Two USB sockets lie behind a well in a drive's front cover, under a hinged flap. This piece closes the well from behind and completes the hinge. 2,000 a year.

Datum: x from the well's middle, y up, h forward from the well's rear rim.

- The well's wall is 75 × 27.5 mm outside, centred at y -3.75. Two 2.9 mm screws enter from behind at x ±46, y -4.
- Plugs up to 17 × 9 mm at x -14 and 12 × 9 at x 14, both at y -4, must pass.
- The flap's 3 mm pins lie on an axis at y -11.7, h 10.5, near x ±36.5, in slots that are open to the rear. They must stay in and turn freely.
- Rubber pads, 4 mm across and 2 thick, at x ±33.3 brake the flap's 3.5 mm radius knuckles, squeezed by 0.4 mm.
- The shut flap's underside is at h 11.5 and needs a stop near its free edge, y 8.
- A finger pushes with a few newtons.

One moulding can do four jobs here: cover, pin keeper, brake seat and stop. I make it in flame-retardant PC-ABS as a plate 102 × 27.5 × 2 mm, which covers the well's rim and reaches both screws. Openings of 18 × 10 and 13 × 10 mm leave each plug 0.5 mm all round.

All other features stand on the front face and draw straight out of the mould. Two keepers rise to h 8.8. The pins' lower side is at 9.0, so 0.2 mm of play lets them turn but not escape.

Two posts carry the rubber pads. The knuckles reach down to h 7.0, and a 2 mm pad squeezed by 0.4 needs its seat at 5.4. Each post is cored from behind with a 2 mm hole, so it doesn't sink, and a short rib ties it to its keeper. Two blocks, 5 × 2 mm, rise to h 11.5 at y 6 and stop the flap.

The model, in FreeCAD:

```python
"""Port bezel."""

import math
import FreeCAD as App
import Part
from FreeCAD import Vector


def grid(xs, ys):
    return [(x, y) for y in ys for x in xs]


def pair(half):
    return (-half, half)


CLEAR = {2.2: 2.4, 2.5: 2.8, 2.9: 3.2, 3: 3.4, 4: 4.5, 4.2: 4.5, 5: 5.5, 6: 6.6, 8: 9, 10: 11}
DRAFT = 1
WALL = 2.5
STRIP_Z = 4
PORT_W, PORT_Y, PORT_WALL, PORT_Z = 71, (-15.5, 8), 2, -10
FLAP_T = WALL
FLAP_R = 3.5
FLAP_PLAY = 0.3
FLAP_PIN = 3
FLAP_RESTS = grid(pair(30), [PORT_Y[1] - 2])
HINGE_Y, HINGE_Z = PORT_Y[0] + FLAP_R + FLAP_PLAY, STRIP_Z - FLAP_R
FLAP_PAD, FLAP_PADS, FLAP_PAD_SQUEEZE = (4, 2), grid(pair(33.3), [HINGE_Y]), 0.4  # rubber brakes under the knuckles
FLAP_PAD_Z = HINGE_Z - FLAP_R + FLAP_PAD_SQUEEZE - FLAP_PAD[1]
BEZEL_SCREWS, PORTS = grid(pair(46), [-4]), [((-14, -4), (18, 10)), ((14, -4), (13, 10))]  # USB A and mini B


def patch(at, size, r):
    """A rounded rectangle through the bezel's plate."""
    corner = Vector(at[0] - size[0] / 2, at[1] - size[1] / 2, -PORT_WALL)
    box = Part.makeBox(size[0], size[1], PORT_WALL, corner)
    return box.makeFillet(r, [e for e in box.Edges if e.BoundBox.ZLength > PORT_WALL / 2])


def holes(points, d):
    """Like holes through the bezel's plate."""
    return [Part.makeCylinder(d / 2, PORT_WALL, Vector(x, y, -PORT_WALL)) for x, y in points]


def pad(size, z0, z1, points, draft):
    """Rectangular blocks, narrowing by the draft from z0 up to z1."""
    high = z1 - z0
    inset = high * math.tan(math.radians(draft))
    x, y = size[0] / 2, size[1] / 2
    # a wedge narrows along y, so it is stood up
    block = Part.makeWedge(-x, 0, -y, -y + inset, -x + inset, x, high, y, y - inset, x - inset)
    block = block.rotated(Vector(0, 0, 0), Vector(1, 0, 0), 90)
    return [block.translated(Vector(px, py, z0)) for px, py in points]


def boss(d, z0, z1, points, draft):
    high = z1 - z0
    top = d / 2 - high * math.tan(math.radians(draft))
    return [Part.makeCone(d / 2, top, high, Vector(x, y, z0)) for x, y in points]


PORT, PORT_AT = (PORT_W, PORT_Y[1] - PORT_Y[0]), (0, sum(PORT_Y) / 2)
PIN_SEATS = grid(pair(PORT_W / 2 + 1), [HINGE_Y])

bezel = patch(PORT_AT, (2 * BEZEL_SCREWS[1][0] + 10, PORT[1] + 2 * PORT_WALL), 3)
bezel = bezel.cut(holes(BEZEL_SCREWS, CLEAR[2.9]) + [patch(at, size, 1) for at, size in PORTS])

added = pad((2, FLAP_PIN), 0, HINGE_Z - FLAP_PIN / 2 - PORT_Z - 0.2, PIN_SEATS, DRAFT / 2)  # keepers shut the flap's pins in
added += boss(FLAP_PAD[0], 0, FLAP_PAD_Z - PORT_Z, FLAP_PADS, DRAFT / 2)
added += pad((3, FLAP_PIN), 0, FLAP_PAD_Z - PORT_Z, grid(pair(PORT_W / 2), [HINGE_Y]), DRAFT / 2)
added += pad((5, 2), 0, STRIP_Z - FLAP_T - PORT_Z, FLAP_RESTS, DRAFT / 2)
bezel = bezel.multiFuse(added).removeSplitter()
bezel = bezel.cut(boss(2, -PORT_WALL, FLAP_PAD_Z - PORT_Z - PORT_WALL, FLAP_PADS, DRAFT))

result = bezel.removeSplitter()
Part.show(result)
```
